The wrist motor of a small robot is built from a bare stator and rotor. This part holds the stator and joins the two bearing plates. Lengths count from the front plate's face.

- Front plate: spigot 56.92 mm across, 3 mm long.
- Rear plate: face at 56 mm, with a spigot of 59.92 mm that reaches back 3 mm.
- Stator: 59.95 mm across, from 12 to 42 mm. Its end turns stand out 6 mm at each end and are 52 mm across.
- Four M3 screws on a 72 mm circle pull the plates together, outside this part.
- A connector with a 21 x 11 mm foot, set crosswise, and an 8.8 mm hollow peg sits on the side at 47.5 mm. The stator's leads leave through it.
- It takes about 2 N m of reaction and must lead the stator's heat to the front plate.
- It works in a sealed, dry can. 200 a year.

Bearing alignment and heat flow settle this part. A single aluminium sleeve serves both: 6061 conducts well, and a lathe can cut the bores true to each other. It is turned from tube.

The bore has two diameters. From the front to 12 mm it is 57 mm, which fits the front spigot. From there it is 60 mm, for the stator and the rear spigot. The step between them stops the stator at its right place, so no spacer is needed. The stator is glued in, which carries 2 N m easily and fills the gap for heat.

The outside is 66 mm. That leaves a 3 mm wall round the stator and 1.5 mm to the M3 screws. The screws clamp the sleeve endwise, so it needs no threads.

For the connector there is a 16 mm spot face, 0.5 mm deep, and a 9 mm hole, behind the stator's stack. Only the middle of the foot needs that flat, since the barrel curves away under its ends.

The model, in build123d:

```python
"""Wrist motor barrel. The front plate's face, from which the brief counts, lies at z = 52; z rises toward the rear plate."""

from math import cos, radians, sin
from types import SimpleNamespace
from typing import NamedTuple
from build123d import *

UP, DOWN = (0, 0, 1), (0, 0, -1)
ON_BASE = (Align.CENTER, Align.CENTER, Align.MIN)
COARSE = {3: 0.5, 4: 0.7, 5: 0.8, 6: 1, 8: 1.25, 10: 1.5, 12: 1.75}
CLEAR = {3: 3.4, 4: 4.5, 5: 5.5, 6: 6.6, 8: 9, 10: 11, 12: 13.5, 16: 17.5}
SLIP, WIDE_SLIP = 0.04, 0.12  # play of a pilot in its bore; of the large motor's spigots


class Holes(NamedTuple):
    """Equal holes from one face; out points out of the metal. A pitch makes them threads."""

    at: list
    out: tuple
    d: float
    depth: float
    pitch: float = 0
    reamed: bool = False
    through: bool = False
    sink: tuple = ()  # counterbore: diameter, depth
    cone: float = 0  # countersink of 90 degrees: diameter

    @property
    def core(self):
        return round(self.d - self.pitch + 0.01, 1)

    @property
    def drilled(self):
        return self.depth + (0 if self.through else 2 * self.pitch + 0.6 * self.reamed)

    def places(self, above=0):
        return [Plane(Vector(p) + Vector(self.out) * above, z_dir=self.out).location for p in self.at]

    def threads(self):
        return [thread(False, self.d, self.pitch, p, Vector(p) - Vector(self.out) * self.depth) for p in self.at]


def thread(male, d, pitch, start, end):
    ends = [[0, 0, p] if isinstance(p, (int, float)) else list(p) for p in (start, end)]
    return {"male": male, "d": d, "pitch": pitch, "from": ends[0], "to": ends[1]}


def polar(radius, angle, z=0):
    return (radius * cos(radians(angle)), radius * sin(radians(angle)), z)


def ring(radius, count, first, z):
    return [polar(radius, first + 360 * i / count, z) for i in range(count)]


def level(points, z):
    return [(p[0], p[1], z) for p in points]


def tapped(at, out, d, depth, pitch=None, through=False):
    return Holes(at, out, d, depth, pitch or COARSE[d], through=through)


def clear(at, out, d, depth, sink=()):
    return Holes(at, out, CLEAR[d], depth, through=True, sink=sink)


POD_SEAM = 218
MOTOR_SEAT = POD_SEAM + 10
ARM_MOTOR = SimpleNamespace(
    seat=MOTOR_SEAT, flange_t=22, thread=220, pitch=2, nose_d=90, nose_l=9, nose_groove=(86.8, MOTOR_SEAT - 6.5, 2.65), bolt_r=97, bolt=8, bolt_l=35,
    barrel_d=130, barrel_l=112, stator_d=115, rim=2, stack_at=20, stack=67, turns=11, gap_d=68, rotor_bore=40, pilot=4, slip=WIDE_SLIP,
    front=(25, 52, 15), rear=(20, 47, 14), wave=(39.2, 0.6, 2.2), wave_free=3.7, shield_d=160, shield_t=16, tie_r=72.5, tie=6, tie_l=140, tie_first=45,
    drive_d=24, drive_l=48, seal=(40, 7), key=(8, 7, 4, 25), pinion=8, pinion_l=50,
    brake_l=50, lead_r=86, lead_d=2.7, window=(32, 26), socket_d=26, socket_thread=(16, 1.5, 6), socket_flat=1.5)
WRIST_MOTOR = SimpleNamespace(
    seat=40, flange_t=12, thread=84, pitch=1.5, nose_d=36, nose_l=5, nose_groove=(33.6, 36.3, 2), bolt_r=38, bolt=3, bolt_l=16,
    barrel_d=66, barrel_l=56, stator_d=60, rim=1.5, stack_at=12, stack=30, turns=6, gap_d=34, rotor_bore=16, pilot=3, slip=2 * SLIP,
    front=(10, 26, 8), rear=(10, 26, 8), wave=(21.4, 0.3, 1.3), wave_free=2.3, shield_d=80, shield_t=9, tie_r=36, tie=3, tie_l=70, tie_first=22.5,
    drive_d=9, drive_l=28, seal=(19, 5), key=(3, 3, 1.8, 14), pinion=3, pinion_l=16,
    brake_l=0, lead_r=36.2, lead_d=1.4, window=(6.4, 15), socket_d=15, socket_thread=(9, 0, 2.4), socket_flat=0.5)
for m in (ARM_MOTOR, WRIST_MOTOR):
    m.face = m.seat + m.flange_t  # the barrel stands here
    m.end = m.face + m.barrel_l  # the end shield
    m.back = m.end + m.shield_t
    m.tail = m.back + m.brake_l  # the shaft's end, and the face under the encoder's standoffs
    m.stack_z = m.face + m.stack_at
    m.front_z, m.rear_z = m.face + m.pilot - m.front[2], m.end - m.pilot  # the bearings
    m.tip = m.front_z - 3 - m.drive_l
    m.key_z = m.tip + 3 + m.key[3] / 2
    m.pinion_hole = tapped([(0, 0, m.tip)], DOWN, m.pinion, 2 * m.pinion + 2)
    m.pinion_seat = m.tip + 2 * m.pinion - m.pinion_l
    m.socket_z = (m.stack_z + m.stack + m.rear_z) / 2
    m.bolts = tapped(ring(m.bolt_r, 4, 45, m.seat), UP, m.bolt, 2 * m.bolt + 2)
    m.ties = tapped(ring(m.tie_r, 4, m.tie_first, m.face), UP, m.tie, 2 * m.tie + 2)
    m.flange_holes = [clear(level(m.bolts.at, m.face), UP, m.bolt, m.flange_t), m.ties]
    m.shield_holes = [clear(level(m.ties.at, m.back), UP, m.tie, m.shield_t)]
    m.socket = Holes([(0, m.barrel_d / 2 - m.socket_flat, m.socket_z)], (0, 1, 0), m.socket_thread[0],
                     (m.barrel_d - m.stator_d) / 2, m.socket_thread[1], through=True)
BRAKE_SCREWS = tapped(ring(45, 3, 30, ARM_MOTOR.back), UP, 5, 12)
BRAKE_LEAD = Holes([(0, 54, ARM_MOTOR.back)], UP, 4.5, ARM_MOTOR.shield_t + ARM_MOTOR.pilot, through=True)
BOARD_HOLES = ring(25, 3, 30, 0)
GEAR_MODULE = 0.5
PINION_TEETH = 49
WHEEL_TEETH = 51
WHEEL_ANGLE = 330
GEAR_SPREAD = 0.1  # on the centre distance: room for its scatter and for the warm wheel's growth
WHEEL_AT = polar(GEAR_MODULE * (PINION_TEETH + WHEEL_TEETH) / 2 + GEAR_SPREAD, WHEEL_ANGLE)
PINION_THREAD = 4
PINION_STUD = 6
WHEEL_PIN = (4, 4, 3, 7, 7, 3)
for m in (ARM_MOTOR, WRIST_MOTOR):
    m.standoffs = tapped(level(BOARD_HOLES, m.tail), UP, 3, 7)
    m.tail_hole = tapped([(0, 0, m.tail)], UP, PINION_THREAD, PINION_STUD + 1.5)
    m.wheel_hole = tapped(level([WHEEL_AT], m.tail), UP, WHEEL_PIN[2], WHEEL_PIN[3] + 1)
ARM_MOTOR.shield_holes += [BRAKE_SCREWS, BRAKE_LEAD]
WRIST_EARTH_HOLE = tapped([(-9, 27, WRIST_MOTOR.back)], UP, 3, 6.5)
WRIST_MOTOR.shield_holes += [tapped(WRIST_MOTOR.standoffs.at + WRIST_MOTOR.wheel_hole.at, UP, 3, WRIST_MOTOR.shield_t + WRIST_MOTOR.pilot, through=True),
                             WRIST_EARTH_HOLE]


def profile(*corners):
    """Half section of a round piece from (diameter, z); a third number rounds that corner, or chamfers it if negative."""
    with BuildSketch() as half:
        Polygon(*[(c[0] / 2, c[1]) for c in corners], align=None)
        for d, z, size in (c for c in corners if len(c) == 3):
            corner = half.vertices().sort_by_distance((d / 2, z, 0))[0]
            fillet(corner, size) if size > 0 else chamfer(corner, -size)
    return Plane.XZ * half.sketch


def cut(*patterns):
    """Drills, reams, taps and counterbores the piece that is being built."""
    for holes in patterns:
        bores = [(holes.d, holes.depth), (holes.core, holes.drilled)] if holes.pitch and not holes.through else [(holes.d, holes.drilled)]
        for d, depth in bores + ([holes.sink] if holes.sink else []):
            with Locations(*holes.places(-depth)):
                Cylinder(d / 2, depth, align=ON_BASE, mode=Mode.SUBTRACT)
        if holes.cone:
            with Locations(*holes.places(-holes.cone / 2)):
                Cone(0, holes.cone / 2, holes.cone / 2, align=ON_BASE, mode=Mode.SUBTRACT)


m = WRIST_MOTOR

step = m.stator_d - 2 * m.rim
with BuildPart() as part:
    revolve(profile((step, m.face, -0.5), (m.barrel_d, m.face, -0.5), (m.barrel_d, m.end, -0.5),
                    (m.stator_d, m.end, -0.6), (m.stator_d, m.stack_z), (step, m.stack_z)), Axis.Z)
    with Locations(*m.socket.places()):
        Cylinder(m.socket_d / 2 + 0.5, 5, align=ON_BASE, mode=Mode.SUBTRACT)
    cut(m.socket)

result = part.part
```
